A small tank oils the chain of a pruning saw that climbs trees. It needs a holder on the saw's side plate. The origin is the middle of the tank at its step, with z up.

- Tank above the step: 54 (x) by 46 (y) mm, corners of 8 mm. Below it: 50 by 42 mm, corners of 6 mm.
- A pump, 48 by 38 mm, hangs under the tank. Both are lowered in together from above. A 5 mm oil hose (y = 8) and a 2.5 mm lead (y = −6) leave the pump's end at x = 24, z = −40.
- Side plate: upright, its face at y = −31 and its edge at x = 32 up to z = 20, with M3 threads at x = 20, z = 6.5 and −18.5.
- A cover above keeps the tank from lifting.
- Full tank and pump: about 0.23 kg, shaken hard by the saw.
- Oil, rain and sawdust; no tools needed to lift the tank out once the cover is off.
- 20 robots a year, one holder each.

The tank's own step invites a ring that it can drop into. I print ring and mounting pad as one piece in PA12, which stands up to oil and needs no tooling.

The opening is 50.6 by 42.6 mm. The pump's body passes through it, the tank's lower part fits with 0.3 mm all round, and the step rests on a ledge 1.7 mm wide. The ring clears the pump's end by only 1.3 mm, so the hose and the lead can't pass through with it. Nor is it enough to pull them off first: the nipple that the hose is pushed on to stands out about 10 mm, and catches on the ring too. As drawn, the tank can't be lowered in. The opening must get a bay at that end, from y = −11 to 13 and out to x = 37, with the ring's wall carried round it; the step still rests on the other three sides. The nipple then passes with 3 mm to spare. The hose and the lead are pushed on at the pump once the tank sits, and pulled off by hand before it is lifted; the lead needs a plug there, which must fit the bay as well. Outside, the ring measures 57 by 49 mm, so it is 3.2 mm thick, and it is 12 mm deep to keep the tank from rocking.

A neck 26 mm wide joins it to a pad, 26 by 36 by 5 mm, that lies on the side plate over 21 mm of its width; the other 5 mm stand out past the plate's edge and bear on nothing. The two M3 holes are 25 mm apart in height, which suits a load that hangs out to one side. The pad ends 3 mm short of the upper tank, room enough for low screw heads. They go in before the tank and are hidden behind it afterwards.

The part in CadQuery (millimetres):

```python
"""Tank cradle. From the middle of the tank's step."""

import cadquery as cq

CLEAR = {3: 3.4, 4: 4.5, 5: 5.5, 6: 6.6}
ARM_HALF = 33
SIDE_T = 3
COVER_HALF = ARM_HALF + SIDE_T
TANK, TANK_AT, TANK_STEP = (54, 46), (208, 67), 640
CRADLE_X, CRADLE_Z, CRADLE_SCREW = 228, 634, 12.5


def rounded(width, height, r):
    return cq.Workplane("XY").rect(width, height).extrude(-12).edges("|Z").fillet(r)


pad, mid = COVER_HALF - TANK_AT[1], CRADLE_Z - TANK_STEP
arm = cq.Workplane("XY", origin=(CRADLE_X - TANK_AT[0] + 4, pad, -12)).box(
    26, -pad - 12, 12, centered=(True, False, False)
)
plate = cq.Workplane("XY", origin=(CRADLE_X - TANK_AT[0] + 4, pad, mid)).box(
    26, 5, 36, centered=(True, False, True)
)
cradle = (
    rounded(TANK[0] + 3, TANK[1] + 3, 9)
    .union(arm)
    .cut(rounded(TANK[0] - 3.4, TANK[1] - 3.4, 6))
    .union(plate)
    .copyWorkplane(cq.Workplane("XZ", origin=(CRADLE_X - TANK_AT[0], pad, mid)))
    .pushPoints([(0, s * CRADLE_SCREW) for s in (-1, 1)])
    .hole(CLEAR[3], 5)
)

result = cradle
```
